This part covers a robot car's chassis board, 142 mm wide (x) and 208 mm long (y), and shows the assembler where everything on top is glued. No jigs, please: 300 cars a year are built by hand.

From the board's middle, these items stand on the board itself:

- 40 x 40 pads at (33, -2), (-37, 56) and (34.2, 69)
- 11 x 20 pads, long side along y, at (0, -91.5), and at (57, -88.4) and (-57, -88.4) turned +33 and -33 degrees
- a post foot, 10.9 in x by 25 in y, at (14.55, -78.5)
- a round tank at (-42, -2), 27.3 in radius, with a 6 mm radius round its flat base

The pads are 5 mm thick with 1 mm corner radii. A 3.5 mm hole through the board at (63, 2) must stay open. Expect water drips.

If the facing is a template that stays on the car, the assembler needs no jig. Each item drops through a window and is glued to the board below.

I use 2 mm white ABS sheet, which doesn't swell in water. It gives every window an edge that can be felt, and leaves the 5 mm pads standing 3 mm proud. Laser cutting makes the outline and all the windows in one pass, including the two turned ones, with no tool to pay for.

The rectangular windows are 0.4 mm larger than their items, so a pad goes in by hand and lands within 0.2 mm. The tank's window is 52 mm, smaller than the tank, because the base is rounded. At the facing's top, 2 mm up, the tank's radius is 21.3 + √(6² - 4²) = 25.8 mm, so it centres with 0.2 mm to spare.

The outline and the 3.5 mm hole follow the board.

The part in FreeCAD (millimetres):

```python
"""Deck facing."""

import FreeCAD as App
import Part
from FreeCAD import Vector

DECK_L = 208
DECK_W = 142
FACING_T = 2
DECK_CORNER = 1
SPARE_HOLE, SPARE_AT = 3.5, (63, 2)
WINDOW_PLAY = 0.4  # in the windows that place the post and the boards' pads
POST_W = 25
POST_D = 12
POST_AT = (14, -78.5)
CHANNEL_HALF = [(6, 12.5), (0.3, 12.5), (0.3, 10.8), (-1.9, 10.8), (-1.9, 11.5), (-3, 11.5), (-4.9, 10.8), (-4.9, 9.8), (1.3, 9.8), (1.3, 11.5), (5, 11.5)]
CHANNEL_FRONT = min(x for x, y in CHANNEL_HALF)
TANK_AT = (-42, -2)
TANK_WINDOW = 52  # meets the heel
BOARD_PAD, SENSOR_PAD, PAD_CORNER = (40, 40), (11, 20), 1  # adhesive foam, which takes the clipped leads
SENSOR_X, SENSOR_Y, SENSOR_SPLAY, SENSOR_MID_Y = 60, -93, 33, -97
SENSOR_PAD_AT = (0, 5.5)
DRIVER_AT = [(33, -2), (-37, 56)]
UNO_W = 53.34
UNO_AT = (7.5, DECK_L / 2)
UNO_PAD_AT = (35, UNO_W / 2)


def flat(x, y, angle=0):
    return App.Placement(Vector(x, y, 0), App.Rotation(Vector(0, 0, 1), angle))


POST = flat(*POST_AT)
SENSORS = [flat(SENSOR_X, SENSOR_Y, SENSOR_SPLAY), flat(0, SENSOR_MID_Y), flat(-SENSOR_X, SENSOR_Y, -SENSOR_SPLAY)]
DRIVERS = [flat(*at) for at in DRIVER_AT]
UNO = flat(*UNO_AT, -90)
SENSOR_PADS = [place * flat(*SENSOR_PAD_AT) for place in SENSORS]
BOARD_PADS = [*DRIVERS, UNO * flat(*UNO_PAD_AT)]
WINDOWS = [(place, [side + WINDOW_PLAY for side in size], corner)
           for places, size, corner in ((SENSOR_PADS, SENSOR_PAD, PAD_CORNER), (BOARD_PADS, BOARD_PAD, PAD_CORNER),
                                        ([POST * flat((POST_D / 2 + CHANNEL_FRONT) / 2, 0)], (POST_D / 2 - CHANNEL_FRONT, POST_W), WINDOW_PLAY)) for place in places]


def rounded_plate(width, length, corner):
    plate = Part.makeBox(width, length, FACING_T, Vector(-width / 2, -length / 2, 0))
    uprights = [e for e in plate.Edges if e.BoundBox.ZLength > FACING_T / 2]
    return plate.makeFillet(corner, uprights)


def round_window(diameter, at):
    return Part.makeCylinder(diameter / 2, FACING_T, Vector(*at, 0))


openings = [round_window(SPARE_HOLE, SPARE_AT)]
for place, size, corner in WINDOWS:
    openings.append(rounded_plate(*size, corner).transformed(place.toMatrix()))
openings.append(round_window(TANK_WINDOW, TANK_AT))

facing = rounded_plate(DECK_W, DECK_L, DECK_CORNER)
for opening in openings:
    facing = facing.cut(opening)

result = facing
Part.show(result)
```
